Close the rear end of a 90 mm brushless motor. The part holds the rear bearing, a sensor board and the cable. Datum is the stator's rear face; distances run backward.

- Stator: 90 mm across, corners cut away between 55 mm flats, with a register of 97.98 mm diameter and 2 mm length at its end. Coils stand out 7 mm, between 56 and 72 mm diameter.
- Four M4 tie screws on 78 × 42 mm pull the stack together.
- Bearing 26 × 8 mm from 2 mm, then a wave washer 1.4 mm high that pushes with 40 N.
- Board: 54 mm across, underside at 14 mm, three M3 screws on a 22 mm radius. A magnet and screw on the shaft spin as far back as 23 mm.
- Cable: upward at 15 mm, in a snap-in bushing for a 12 mm hole with flats 10.8 mm apart, in a wall of 0.8 to 2.4 mm.
- A flat cover takes four M3 screws on 42 × 78 mm.

Long screws at the motor's corners, with 13 mm heads, need a straight path for the key. Plan on 300 a year.

Everything here hangs on the bearing being concentric with the stator. Bearing seat and stator register are therefore cut in the first of three milling set-ups, from 6061-T6 plate.

Small lugs reach 2 mm over the stator's register at 98 mm diameter and centre the shield. The outline repeats the stator's scalloped corners, which leaves the long screws' path open.

Inside, a 76 mm room 9 mm deep clears the coils. A 36 mm boss in its middle holds the bearing with 5 mm of wall. The seat is 9.4 mm deep, for bearing and wave washer together, and ends in a lip with a 19 mm hole for the shaft.

A 4 mm floor separates this room from the board's, which is 11 mm deep. Three posts 1 mm high lift the board to 14 mm. The total length of 24 mm clears the spinning screw by 1 mm.

A window 22 mm wide lets the leads through and thins the top wall to 2.2 mm, which the bushing can snap into.

CAD program (CadQuery, mm):

```python
"""Rear shield. Origin: on the motor's axis, in the face that lies on the stator. Z runs backward, Y upward."""

import math
import cadquery as cq

LEAD = 0.5  # lead-in and edge chamfer
BREAK = 0.3  # the same on small pieces
PITCH = {3: 0.5, 4: 0.7, 5: 0.8, 6: 1, 8: 1.25}
TAP_DRILL = {3: 2.5, 4: 3.3, 5: 4.2, 6: 5, 8: 6.8}
CLEARANCE = {3: 3.4, 4: 4.5, 5: 5.5, 6: 6.6, 8: 9}
DRILL_POINT = 140
RUN_OUT = 3  # pitches of plain hole under a blind thread
REAR_BEARING = (10, 26, 8)  # 6000
WAVE_WASHER = (21.4, 25.6, 1.4)  # at its working height
STRAIN_RELIEF_BUSH_HOLE = 12  # panel hole, diameter
STRAIN_RELIEF_BUSH_FLATS = 10.8  # panel hole, across its two flats
FRAME = 90
FLAT_W, SCALLOP_R, FLAT_EDGE = 55, 10, 1.5
REAR_SHIELD_L = 24
REGISTER_D, LUG_H = 98, 2  # the shields' lugs grip a register on each end of the stack
WINDING_ROOM_D = 76
REAR_ROOM_DEPTH = 9
BEARING_BOSS_D, REAR_BOSS_GAP = 36, 2
REAR_LIP_D = 19
TIE_HOLES, TIE_SINK_D, TIE_SINK = (78, 42), 7.5, 4.5  # four M4
COVER_HOLES, COVER_THREAD_L = (42, 78), 7  # four M3
BOARD_ROOM_DEPTH, BOARD_POST_D, BOARD_POST_H = 11, 7, 1
BOARD_SCREW_R = 22
BOARD_SCREW_ANGLES = (30, 150, 270)
WINDOW_W, WINDOW_FOOT, WINDOW_CORNER = 22, 22, 4.5
CORD_HOLE_AT = 15
CORD_WALL = 2.2
CORD_HOLE_D, CORD_HOLE_FLATS = STRAIN_RELIEF_BUSH_HOLE, STRAIN_RELIEF_BUSH_FLATS


def polar(radius, angle):
    return radius * math.cos(math.radians(angle)), radius * math.sin(math.radians(angle))


def grid(dx, dy):
    return [(-dx / 2, -dy / 2), (dx / 2, -dy / 2), (dx / 2, dy / 2), (-dx / 2, dy / 2)]


BOARD_SCREWS = [polar(BOARD_SCREW_R, angle) for angle in BOARD_SCREW_ANGLES]


def blind_hole(d, depth, pilot, deeper):
    """The profile of a tapped or reamed hole, with its pilot and the drill's point, from z = 0 inward."""
    point = pilot / 2 / math.tan(math.radians(DRILL_POINT / 2))
    return [(d + 2 * BREAK, 0), (d, BREAK), (d, depth), (pilot, depth), (pilot, depth + deeper), (0, depth + deeper + point)]


def tapped(size, depth):
    return blind_hole(size, depth, TAP_DRILL[size], RUN_OUT * PITCH[size])


def bored(d, depth, lead=LEAD):
    """The profile of a flat-bottomed bore with its lead-in."""
    return [(d + 2 * lead, 0), (d, lead), (d, depth), (0, depth)]


def hole(profile, down=False):
    """The solid that a hole takes away, along +Z or down from z = 0."""
    points = [(0, 0)] + [(d / 2, -z if down else z) for d, z in profile]
    return cq.Workplane("XZ").polyline(points).close().revolve(360, (0, 0, 0), (0, 1, 0))


def motor_block(bottom, height):
    """The frame with its corners scalloped for the heads of the long screws."""
    base = cq.Workplane("XY", origin=(0, 0, bottom))
    block = base.rect(FRAME, FLAT_W).extrude(height).union(
        cq.Workplane("XY", origin=(0, 0, bottom)).rect(FLAT_W, FRAME).extrude(height)
    )
    inner = FLAT_W / 2 * math.sqrt(2) + 1
    block = block.edges("|Z").filter(lambda e: math.hypot(e.Center().x, e.Center().y) < inner).fillet(SCALLOP_R)
    outer = math.hypot(FRAME / 2, FLAT_W / 2) - 1
    return block.edges("|Z").filter(lambda e: math.hypot(e.Center().x, e.Center().y) > outer).fillet(FLAT_EDGE)


def window():
    """The leads' way through the rear shield, which leaves a thin wall for the bushing."""
    length = FRAME / 2 - CORD_WALL - WINDOW_FOOT
    return (
        cq.Workplane("XY")
        .center(0, WINDOW_FOOT + length / 2)
        .rect(WINDOW_W, length)
        .extrude(REAR_SHIELD_L)
        .edges("|Z")
        .fillet(WINDOW_CORNER)
    )


def cord_hole():
    """The bushing's hole, whose two flats keep the cable from twisting."""
    at = (0, FRAME / 2, CORD_HOLE_AT)
    flats = cq.Workplane("XZ", origin=at).rect(2 * CORD_HOLE_D, CORD_HOLE_FLATS).extrude(2 * CORD_WALL)
    return cq.Workplane("XZ", origin=at).circle(CORD_HOLE_D / 2).extrude(2 * CORD_WALL).intersect(flats)


floor = REAR_SHIELD_L - BOARD_ROOM_DEPTH

shield = motor_block(-LUG_H, REAR_SHIELD_L + LUG_H)
shield = shield.cut(cq.Workplane("XY").circle(REGISTER_D / 2).extrude(-LUG_H))

# room for the end windings
shield = shield.cut(
    cq.Workplane("XY").circle(WINDING_ROOM_D / 2).circle(BEARING_BOSS_D / 2).extrude(REAR_ROOM_DEPTH)
)
shield = shield.cut(cq.Workplane("XY").circle(WINDING_ROOM_D / 2).extrude(REAR_BOSS_GAP))
shield = shield.cut(
    hole(bored(REAR_BEARING[1], REAR_BEARING[2] + WAVE_WASHER[2])).translate((0, 0, REAR_BOSS_GAP))
)

# room for the board, which stands on three posts
shield = shield.cut(
    cq.Workplane("XY", origin=(0, 0, floor)).circle(WINDING_ROOM_D / 2).extrude(BOARD_ROOM_DEPTH)
)
shield = shield.union(
    cq.Workplane("XY", origin=(0, 0, floor)).pushPoints(BOARD_SCREWS).circle(BOARD_POST_D / 2).extrude(BOARD_POST_H)
)
shield = shield.cut(cq.Workplane("XY").pushPoints(BOARD_SCREWS).circle(3 / 2).extrude(REAR_SHIELD_L))
shield = shield.cut(cq.Workplane("XY").circle(REAR_LIP_D / 2).extrude(REAR_SHIELD_L))
shield = shield.cut(window())

shield = (
    shield.copyWorkplane(cq.Workplane("XY", origin=(0, 0, REAR_SHIELD_L)))
    .pushPoints(grid(*TIE_HOLES))
    .cboreHole(CLEARANCE[4], TIE_SINK_D, TIE_SINK)
)
for x, y in grid(*COVER_HOLES):
    shield = shield.cut(hole(tapped(3, COVER_THREAD_L), down=True).translate((x, y, REAR_SHIELD_L)))
shield = shield.cut(cord_hole())

result = shield
```
